- Sits between a lithium pouch cell and the circuit board above it in a small flying toy, and keeps the cell from rattling.
- Cell: 27 × 20.5 mm seen from above, 8 mm thick, 7.5 g. The last 3 mm at one end is lower and holds the cell's circuit, so the flat top is 24 × 20.5 mm with rounded edges.
- Gap from the flat top to the board when closed: 2.3 mm.
- With age the cell may swell by 10 %, or 0.8 mm. It must not be pressed hard then.
- The cell has to stay on the board while both are lowered into the housing.
- The toy is dropped from 1 m.
- One in each toy, 200,000 a year.

The gap shrinks from 2.3 to 1.5 mm over the cell's life, so the pad must be soft and start thicker than the gap. I take adhesive foam of 3.0 mm. It is squeezed by 0.7 mm when new, which stops the rattle, and to half its thickness round a swollen cell. The adhesive holds the cell to the board during assembly.

The pad is 18 × 15 mm. Centred on the flat top, it stays about 3 mm inside the edges, so it presses neither on their rounding nor on the cell's circuit. A steel-rule die cuts it from strip, and the 1.5 mm corners are less likely to peel than sharp ones.

CAD program (CadQuery, mm):

```python
"""Cell pad."""

import cadquery as cq

FOAM_L, FOAM_W, FOAM_CORNER_R = 18.0, 15.0, 1.5
FOAM_T = 3.0

result = (
    cq.Workplane("XY")
    .rect(FOAM_L, FOAM_W)
    .extrude(FOAM_T)
    .edges("|Z")
    .fillet(FOAM_CORNER_R)
)
```
